When a spear gun is loaded, this lever holds the spear against 115 N, and it must latch by the push of the spear alone. Measured from the box's rear and the spear's axis, it turns on a 5 mm pin at (24,19) and works through a 6 mm slot, x 14 to 54, in a barrel 25 mm across, which a plug fills up to x = 22; the 6 mm spear's tail then stands at x = 28, and a notch in its top starts at x = 37.2, 11 mm long, with its floor at z = 0.8. A pawl with a round face of 15 mm radius about (9,34) props the lever from behind, a spring hooked to a post at (51,40) pulls it open with 3.7 N, and a 6 mm post at (56.1,30.7) stops it; salt water, 500 a year.

Three contacts shape the lever. A heel hangs behind the spear's tail at x = 28 and reaches 2 mm below the axis, so the arriving spear pushes it back. That lowers the hook at x = 38 into the notch, to 0.5 mm above its floor. A tail above the pin then meets the pawl at x = 24.1.

The hook's load has a lever of about 17 mm, so 115 N gives 2 N m, and the pawl feels about 135 N. The post allows 15° of opening, which lifts the hook to z = 5.5, well clear of the spear's top at 3.

The part is 5 mm plate, which runs in the 6 mm slot. Bending in the hook is only about 20 MPa, but its edges must stay sharp. So it is 17-4PH, laser cut, hardened to 42 HRC and tumbled smooth.

CAD program (build123d, mm):

```python
"""Sear. Its spring holds it open. The spear's tail pushes its heel back, which lowers the hook into the notch and lets the pawl drop behind its tail.
The plate is drawn flat: x runs forward from the box's rear, y up from the spear's axis (the brief's z, and the Z in the names below), and the thickness along z from 0."""

from build123d import *

BARREL_D = 25
BOX_L = 64
LEVER_T = 5
SEAR_PIN = (24, 19)
TRIGGER_PIN = (9, 34)
PIVOT_BORE = 5.2
EYE_D = 2.5
HOOK_X = 38
HOOK_Z = 1.3
HEEL_X = 28
HEEL_Z = -2
HEEL_L = 5.5
PAWL_R = 15
PAWL_GAP = 0.1
PROP_R = 16.5
SEAR_EYE = (40, 21)
SPEAR_D = 6


def outline(corners, z=0):
    """A face through corners (x, y) or (x, y, radius)."""
    with BuildSketch() as sketch:
        Polygon(*[c[:2] for c in corners], align=None)
        for c in corners:
            if len(c) > 2 and c[2]:
                fillet(sketch.vertices().sort_by_distance((*c[:2], 0))[0], c[2])
    face = sketch.sketch.face()
    return Pos(0, 0, z) * (face if face.normal_at().Z > 0 else -face)


(x, z), (eye_x, eye_z), tail, arm, throat = SEAR_PIN, SEAR_EYE, TRIGGER_PIN[0] + PAWL_R + PAWL_GAP, BARREL_D / 2 + 1.5, SPEAR_D / 2 + 2
with BuildPart() as sear:
    with BuildSketch():
        add(outline([(x - 6, arm - 1, 3), (HEEL_X - HEEL_L, arm - 1, 1), (HEEL_X - HEEL_L, HEEL_Z, 0.5), (HEEL_X, HEEL_Z, 0.5), (HEEL_X, throat, 1.5), (HOOK_X, throat, 1),
                     (HOOK_X, HOOK_Z), (HOOK_X + 3, HOOK_Z), (HOOK_X + 10, arm, 2), (BOX_L - 3, arm, 1), (BOX_L - 3, z, 1), (eye_x + 4, z, 1), (eye_x + 4, eye_z + 4, 3.5),
                     (tail, eye_z + 4), (x - 6, eye_z + 4, 4)]))
        with BuildSketch(mode=Mode.PRIVATE) as prop:
            with Locations(SEAR_PIN):
                Circle(PROP_R)
            add(outline([(tail, z), (tail + 14, z), (tail + 5, z + PROP_R + 1), (tail, z + PROP_R + 1)]), mode=Mode.INTERSECT)
        add(prop.sketch)
        for d, place in ((PIVOT_BORE, SEAR_PIN), (EYE_D, SEAR_EYE)):
            with Locations(place):
                Circle(d / 2, mode=Mode.SUBTRACT)
    extrude(amount=LEVER_T)

result = sear.part
```
